- Leads 100 A from a supply cable's lug to the fixed contact of a breaker's upper pole.
- Datum: the lug's M6 screw axis and the plane on which the lug sits.
- Lug: 17 x 17 mm base, on the front of the strap; the screw comes from behind.
- Contact tip: 6 x 6 mm, facing right. Its back lies 26.5 mm right of the datum; its centre is 8 mm back and 10 mm up. The moving contact presses on it with about 10 N.
- Arc plates: their front edges are 12.3 mm back, and the first stands 2.5 mm right of the plane of the tip's back. The arc must be able to leave the tip toward them.
- Within the pole the case leaves 12.5 mm of width, centred 10 mm up.
- Current density: 3.5 A/mm² at most.
- 100,000 a year.

The lug sits midway between the poles while the contact is 10 mm higher, so the strap has to step sideways as well as turn a corner. Both are done in one flat blank with a single bend.

Copper keeps it small: 12 x 2.5 mm is 30 mm², and 100 / 30 = 3.3 A/mm². The 12 mm fits the pole's 12.5 mm. The strap is stamped in a progressive die and bent to an inside radius of one thickness.

Under the lug it widens to a 16.5 x 17 mm pad with a 6.4 mm hole, so that nearly the whole base of the lug makes contact. Slanted edges join pad and strip without narrowing below 12 mm.

The bent end runs back 4 mm past the contact tip and overlaps the arc plates by 2.7 mm. If it stopped at the tip, the arc would stay rooted on the tip's edge. Here it can run along the copper toward the plates. The tip is brazed on before tin plating, and masked in the bath: tin on its face would melt at 232 °C and could weld the contacts.

The model, in build123d:

```python
"""Left line strap. x points right, y forward and z down; the lug's screw axis is at x = -49.5, z = 0, and the lug sits on the plane y = 23."""

from build123d import *

SIDES = LEFT, RIGHT = -1, 1
STRAP = 2.5
STUD_HOLE = 6.4
LUG_WIDE = 17
POLE = 10
LUG_X = 49.5
LUG_Y = 23
PAD_X = 57.5
STRAP_BAND = 12
FIXED_X = -23
RISER_X = 28.5
LINE_Y = LUG_Y - STRAP / 2
UPRIGHT = {LEFT: FIXED_X - STRAP / 2, RIGHT: RISER_X + STRAP / 2}
LINE_PATH = {s: [(s * PAD_X, LINE_Y), (UPRIGHT[s], LINE_Y, STRAP), (UPRIGHT[s], y)] for s, y in ((LEFT, 8), (RIGHT, 50))}
CUT = Mode.SUBTRACT


def outline(points):
    """A polygon; a third number rounds that corner."""
    with BuildSketch() as sketch:
        Polygon(*[p[:2] for p in points], align=None)
        for x, y, r in (p for p in points if p[2:] and p[2]):
            fillet(sketch.vertices().sort_by_distance((x, y, 0))[0], r)
    face = sketch.face()
    return face if face.normal_at().Z > 0 else -face


def disc(at, d):
    return Pos(*at) * Face(Wire.make_circle(d / 2))


def band(path, thick):
    """The section of a bent sheet or rib along its centre line; a third number is the inside radius."""
    points, left, right = [Vector(p[:2]) for p in path], [], []
    ways = [(b - a).normalized() for a, b in zip(points, points[1:])]
    for p, corner, u, v in zip(points, path, ways[:1] + ways, ways + ways[-1:]):
        mitre = (u + v).rotate(Axis.Z, 90) * thick / 2 / (1 + u.dot(v))
        for edge, s in ((left, 1), (right, -1)):
            edge.append((*tuple(p + mitre * s)[:2], *[r if s * u.cross(v).Z > 0 else r + thick for r in corner[2:]]))
    return outline(right + left[::-1])


def bent_strap(path, pole, plan, hole, d):
    """Copper 2.5 x 12 along the path in its pole, and a flat part to the plan in x and z."""
    (x, y, _), side = path[1], 1 if hole[0] > 0 else -1
    with BuildPart() as strap:
        with BuildSketch(Plane.XZ.offset(-y)):
            add(outline(plan))
            add(disc(hole, d), mode=CUT)
        extrude(amount=STRAP / 2, both=True)
        with BuildSketch(Plane.XY.offset(pole * POLE)):
            add(band([(x + side * 2 * STRAP, y), *path[1:]], STRAP))
        extrude(amount=STRAP_BAND / 2, both=True)
    return strap.part


side = LEFT

near, far, half, root = POLE - STRAP_BAND / 2, POLE + STRAP_BAND / 2, LUG_WIDE / 2, side * UPRIGHT[side] + 1.5 * STRAP
plan = [(root, near), (38, near), (LUG_X - half, -half, 1), (PAD_X, -half, 1), (PAD_X, half, 1), (50.5, half, 1), (43, far, 1), (root, far)]

result = bent_strap(LINE_PATH[side], side, [(side * x, side * z, *r) for x, z, *r in plan], (side * LUG_X, 0), STUD_HOLE)
```
